A pair of spur gears runs in a grease-filled pocket inside a robot's elbow. The pocket's open side needs a lid that keeps the grease in yet lets it pass along the shaft into a pipe.

The lid lies in a 150 mm bore, 12 mm deep, against a ledge whose inner diameter is 145 mm. That ledge is the datum. The pipe, 80 mm outside and 74 mm inside, starts 2 mm from the ledge and leads away from the gears. It must be held square and tight. A shaft of 58 mm turns inside, and the gear's hub ends 4 mm short of the ledge on the other side. A rubber ring at the pipe's far end presses lid and pipe lightly against the ledge, so nothing else has to hold them. We need 200 a year.

The lid is a plain disc, turned from 6061-T6, which is light and quick to cut. It stays bare because it lives in grease.

Its outside is 149.9 mm, so it slides into the bore by hand. A groove in the rim holds a 2 mm O-ring, squeezed to 1.55 mm, which seals without any screws. The disc is 9 mm thick: the 2.7 mm groove sits in the middle with just over 3 mm of metal on each side.

The same thickness gives the pipe a socket 80.2 mm wide and 7 mm deep, where it is bonded with retaining compound. The 2 mm left at the bottom forms a shoulder that sets the pipe's place. The hole through that shoulder is 74 mm, flush with the pipe's bore, so the grease meets no step.

CAD program (FreeCAD, mm):

```python
"""Gear case lid."""

import FreeCAD as App
import Part
from FreeCAD import Vector

PILOT_FIT = 0.1
GROOVE_DEPTH = 1.55
GROOVE_WIDTH = 2.7
LID_X = 302
LID_D = 150
DISC_THICKNESS = 9
PIPE_D = 80
PIPE_WALL = 3
PIPE_SUNK = 7
PIPE_X, PIPE_BORE, PIPE_SEAT = LID_X + DISC_THICKNESS - PIPE_SUNK, PIPE_D - 2 * PIPE_WALL, PIPE_D + 0.2
CASE_LID = [(PIPE_BORE, 0), (LID_D - PILOT_FIT, 0, 0.8), (LID_D - PILOT_FIT, DISC_THICKNESS, 0.5), (PIPE_SEAT, DISC_THICKNESS, 0.5), (PIPE_SEAT, PIPE_X - LID_X), (PIPE_BORE, PIPE_X - LID_X)]
LID_GROOVE = (LID_D - 2 * GROOVE_DEPTH, (DISC_THICKNESS - GROOVE_WIDTH) / 2, (DISC_THICKNESS + GROOVE_WIDTH) / 2)


def chamfered(outline):
    """A turned outline as points in the XZ plane, its chamfers cut."""
    points = [Vector(p[0] / 2, 0, p[1]) for p in outline]
    out = []
    for k, (p, given) in enumerate(zip(points, outline)):
        beside = (points[k - 1], points[(k + 1) % len(points)])
        out += [p + (q - p).normalize() * given[2] for q in beside] if len(given) > 2 else [p]
    return out


def turn(outline):
    """Revolves a turned outline about the Z axis."""
    points = chamfered(outline)
    section = Part.Face(Part.makePolygon(points + points[:1]))
    return section.revolve(Vector(0, 0, 0), Vector(0, 0, 1), 360)


def sleeve(bore, d, z0, z1):
    return turn([(bore, z0), (d, z0), (d, z1), (bore, z1)])


def grooved(outline, rim_groove):
    root, z0, z1 = rim_groove
    return turn(outline).cut(sleeve(root, root + 4 * GROOVE_DEPTH, z0, z1))


result = grooved(CASE_LID, LID_GROOVE)
Part.show(result)
```
